An underwater vehicle's arms pick up and put back five tools by camera view alone. Design the rack that holds them upright on the deck. One a year.

All heights are from a tool's foot. Each shank is 48 mm across and at least 82 mm of it may be gripped. A V-groove runs round it at 20 mm. A 12 mm peg sticks out toward the handle at 49 mm, and ends 50 mm from the shank's axis. The tool bodies above are up to 90 mm across and weigh up to 11 kg.

Every handle must end up facing the arms. Tools must stay put during launch, yet come out at a pull of about 200 N. The pilot may miss by 15 mm. Two M10 threads in the deck, 524 mm apart, hold the rack. Between them the deck is a flat plate without openings. It stands in sea water and silt.

A pilot who sees only by camera needs a rack that corrects him. Each socket is 50 mm across and 82 mm deep, including a funnel at 30 degrees that opens to 80 mm. That catches a 15 mm miss. A slot 13 mm wide, flared in the same way, takes the peg and turns the tool by up to about 18 degrees, until its handle faces the arms.

I mill it from one HDPE block, 560 × 110 × 96 mm. HDPE slides well against steel, doesn't corrode and takes knocks from the tools. Sockets are 100 mm apart, so 90 mm bodies pass each other, and 20 mm of plastic is left between funnels.

Threaded M16 holes enter each socket from front and back, 20 mm above its floor, for two spring plungers that seat in the shank's groove. The release pull is to be tested. A 12 mm hole through each floor drains water and silt. On its own it would end on the closed deck, and silt would gather under the tools and keep them from seating on their plungers. So a groove 16 mm wide and 6 mm deep runs under each hole, right through from front to back; that leaves 8 mm of floor above it. Two 11 mm holes take the deck screws.

CAD program (CadQuery, mm):

```python
"""Tool rack. Each socket has a funnel, and a flared slot that turns the tool's key, and so its handle, toward the arms.
z = 0 is the deck's face, a tool's foot stands at z = 14, and the arms are toward -y."""

from math import radians, tan
import cadquery as cq

SIDES = (-1, 1)
CLEARANCE = {4: 4.5, 5: 5.5, 6: 6.6, 8: 9, 10: 11, 12: 13, 16: 17.5, 20: 22}
RACK = (560, 110, 96)
RACK_PITCH = 100
TOOL_SHANK = 48
SOCKET_DEEP, FUNNEL_DEEP, FUNNEL_LEAN, TOOL_KEY, KEY_SLOT_DEEP, DETENT_Z = 82, 26, 30, 12, 40, 20
PLUNGER = (16, 33)
DRAIN_GROOVE = (16, 6)  # wide and deep: it leads each drain hole out over the closed deck

RACK_SCREWS = RACK[0] - 36
SOCKETS, SOCKET_R, FUNNEL_FLARE = [(k - 2) * RACK_PITCH for k in range(5)], TOOL_SHANK / 2 + 1, FUNNEL_DEEP * tan(radians(FUNNEL_LEAN))
SOCKET_FLOOR, KEY_SLOT = RACK[2] - SOCKET_DEEP, TOOL_KEY + 1

throat = RACK[2] - FUNNEL_DEEP

rack = (
    cq.Workplane("XY")
    .box(*RACK, centered=(True, True, False))
    .edges("|Z").fillet(20)
    .faces(">Z").workplane(origin=(0, 0, 0))
    .pushPoints([(s * RACK_SCREWS / 2, 0) for s in SIDES])
    .hole(CLEARANCE[10])
)

# socket and funnel
socket = (
    cq.Workplane("XZ")
    .polyline([
        (0, SOCKET_FLOOR),
        (SOCKET_R, SOCKET_FLOOR),
        (SOCKET_R, throat),
        (SOCKET_R + FUNNEL_FLARE, RACK[2]),
        (0, RACK[2]),
    ])
    .close()
    .revolve(360, (0, 0), (0, 1))
)

# flared key slot, open toward -y
half = [(KEY_SLOT / 2, RACK[2] - KEY_SLOT_DEEP), (KEY_SLOT / 2, throat), (KEY_SLOT / 2 + FUNNEL_FLARE, RACK[2])]
key_slot = (
    cq.Workplane("XZ")
    .polyline(half + [(-u, z) for u, z in reversed(half)])
    .close()
    .extrude(RACK[1])
)

for x in SOCKETS:
    rack = rack.cut(socket.translate((x, 0, 0))).cut(key_slot.translate((x, 0, 0)))

# drain holes and their grooves
drains = cq.Workplane("XY").pushPoints([(x, 0) for x in SOCKETS]).circle(12 / 2).extrude(RACK[2])
grooves = (
    cq.Workplane("XY")
    .pushPoints([(x, 0) for x in SOCKETS])
    .rect(DRAIN_GROOVE[0], 2 * RACK[1])
    .extrude(DRAIN_GROOVE[1])
)

# plunger holes, from both long sides into the sockets
plungers = (
    cq.Workplane("XZ", origin=(0, RACK[1] / 2, 0))
    .pushPoints([(x, SOCKET_FLOOR + DETENT_Z) for x in SOCKETS])
    .circle(PLUNGER[0] / 2)
    .extrude(RACK[1] / 2 - SOCKET_R + 2)
)

result = rack.cut(grooves).cut(drains).cut(plungers).cut(plungers.mirror("XZ"))
```
